On each side of a quadcopter a strut ties the front arm to the rear one, so that a knock on one motor is shared by both. It lies against the arms' undersides, 10 mm above the ground. The arms have 3.2 mm holes at (124.9, ±98.3) and (118.5, ±93.6) from the aircraft's centre, with x to the side, and their screws are driven from above. A 50 N knock puts up to 90 N of push or pull along the strut. The yearly need is 20,000.

Push is the hard case for a thin strut. Between the inner holes it is 187 mm long. At 9.5 mm wide and 2 mm thick it buckles at π² x 71,000 x 6.3 / 187² = 126 N even if its ends could hinge, and two screws at each end hold them better than that. So 2 mm of 7075-T6 is enough for the 90 N.

The screws come from above, so the strut carries their nuts. These are pressed into sharp 4.25 mm holes and need 4.8 mm from their centres to any edge. The ends flare to give it, and the small slot beside them keeps 4.9 mm away.

The strut is routed from sheet, the slot's corners being round enough for a 2.5 mm cutter. It is the same front and rear, so one shape serves both sides. Stamping would be cheaper at 20,000 a year, but needs a die.

The part in build123d (millimetres):

```python
"""Brace."""

import math
from build123d import *

PRESS_NUT_HOLE = 4.25
BRACE_T = 2
MOTOR_X, MOTOR_Y = 162.5, 138.5
ARM_ANGLE = 36
BRACE_HOLES = [(-54, -10.4), (-62, -10.4)]


def on_arm(x, y, sx=1, sy=1):
    """Where a point of an arm lies in the aircraft's plan."""
    c, s = math.cos(math.radians(ARM_ANGLE)), math.sin(math.radians(ARM_ANGLE))
    return sx * (MOTOR_X + x * c - y * s), sy * (MOTOR_Y + x * s + y * c)


BRACE_HALF = [(112.7, 95.5, 2), (127.3, 106.1, 2), (130.4, 99.5, 2), (122.2, 34, 30)]
BRACE_SLOT = [(122.3, 74, 1.3), (124.9, 74, 1.3), (127.6, 95, 1.3), (122.3, 90.8, 1.3)]


def outline(corners):
    """A face with straight sides and an arc at each corner."""
    edges, ends = [], []
    for before, (x, y, radius), after in zip(corners[-1:] + corners[:-1], corners, corners[1:] + corners[:1]):
        at = Vector(x, y)
        back, on = (Vector(*before[:2]) - at).normalized(), (Vector(*after[:2]) - at).normalized()
        half = math.radians(back.get_angle(on)) / 2
        ends.append((at + back * (radius / math.tan(half)), at + on * (radius / math.tan(half))))
        if radius:
            edges.append(Edge.make_three_point_arc(ends[-1][0], at + (back + on).normalized() * (radius / math.sin(half) - radius), ends[-1][1]))
    edges += [Edge.make_line(a[1], b[0]) for a, b in zip(ends, ends[1:] + ends[:1])]
    face = Face(Wire(edges))
    return face if face.normal_at().Z > 0 else -face


def other_end(corners):
    return [(x, -y, r) for x, y, r in corners[::-1]]

with BuildPart() as brace:
    with BuildSketch():
        add(outline(BRACE_HALF + other_end(BRACE_HALF)))
        add([outline(BRACE_SLOT), outline(other_end(BRACE_SLOT))], mode=Mode.SUBTRACT)
    extrude(amount=BRACE_T)
    with Locations(*[on_arm(*hole, 1, sy) for hole in BRACE_HOLES for sy in (1, -1)]):
        Hole(PRESS_NUT_HOLE / 2)

result = brace.part
```
